Six drive wires leave a box through its front wall and enter a cone that carries a slender arm. The wall needs to pass the wires and hold the cone.

With the wall's centre as datum, the 0.4 mm wires come straight through at y = -32.5, 0 and 32.5, z = ±7.8. They must not rub, and they are threaded by hand from inside. In the cone each wire runs in a PTFE tube, 1.6 outside, whose end meets the wall and must not creep back into the box. The cone's base is 82 × 36, with M3 screws at y = ±37, z = ±6. The box is 101 wide and 97 high. Its floor and roof, 3 thick and flush with the wall's edges, each reach through the wall with four tabs, 14 wide at 23 pitch. Five a year.

I use 3 mm 304 sheet, laser-cut to 101 × 97, with four notches 14.5 wide in the top and bottom edges for the tabs. Three millimetres gives the cone's M3 threads six turns, so no nuts are needed inside.

The wire holes are 1.2 across. That leaves 0.4 all round the wire, and it is smaller than the 1.6 tube, so the wall itself stops the tube. Inside, each hole opens to 2.6 to lead the wire in. Holes so fine are drilled in a jig, from the inner face, together with the cone's threads.

There are thirteen such holes, of which six are used and seven are spare. Two windows, 19 × 22, lie between the wire columns, and the wall also has ten upright slots.

The part in CadQuery (millimetres):

```python
"""Front wall, lying flat with its outer face up: x and y here are the brief's y and z, and the inner face is at z = 0."""

import cadquery as cq

BLOCK_TOP = 13
SLIDE_W = 30
SLIDE_PITCH = 32.5
BASE_SEAT = 6.5
SLIDER_Z = BASE_SEAT + BLOCK_TOP
SLIDER_H = 18
SHEET, TAB_PLAY = 3, 0.5
BOX_H = 97
INNER_W = 2 * SLIDE_PITCH + SLIDE_W
BOX_W = INNER_W + 2 * SHEET
INNER_H = BOX_H - 2 * SHEET
SLIDE_Y = (-SLIDE_PITCH, 0, SLIDE_PITCH)
FRONT_TAB, FRONT_TAB_PITCH, FRONT_TABS = 14, 23, 4
SLOT_L = 8
PARTITION_Z = (24.5, 39.5)
FRONT_WINDOW = (19, 22)
EDGE_SLOT_Y, EDGE_SLOT_L = 44.5, 15
WIRE_HOLE_D, SPARE_HOLE_Z = 1.2, 3
WIRE_FUNNEL_D = 2.6  # inside, to lead the wire in
CONE_HOLES = (74, 12)
WIRE_D = 0.4
WIRE_Z = INNER_H / 2 - SLIDER_Z - SLIDER_H - WIRE_D / 2

WIRE_HOLES = [(y, side * z) for y in SLIDE_Y for z in (SPARE_HOLE_Z, WIRE_Z) for side in (-1, 1)] + [(0, 0)]

wall = (
    cq.Workplane("XY")
    .box(BOX_W, BOX_H, SHEET, centered=(True, True, False))
    .faces(">Z")
    .workplane(origin=(0, 0, 0))
    .rarray(FRONT_TAB_PITCH, BOX_H, FRONT_TABS, 2)
    .rect(FRONT_TAB + TAB_PLAY, 2 * SHEET)
    .cutThruAll()
    .rarray(SLIDE_PITCH, 1, 2, 1)
    .rect(*FRONT_WINDOW)
    .cutThruAll()
)
for z in PARTITION_Z:
    wall = wall.rarray(SLIDE_PITCH, 2 * z, 2, 2).slot2D(SLOT_L, SHEET, 90).cutThruAll()

wall = (
    wall.rarray(2 * EDGE_SLOT_Y, 1, 2, 1)
    .slot2D(EDGE_SLOT_L, SHEET, 90)
    .cutThruAll()
    .rarray(*CONE_HOLES, 2, 2)
    .hole(3)
    .faces("<Z")
    .workplane(origin=(0, 0, 0))
    .pushPoints(WIRE_HOLES)
    .cskHole(WIRE_HOLE_D, WIRE_FUNNEL_D, 90)
)

result = wall
```
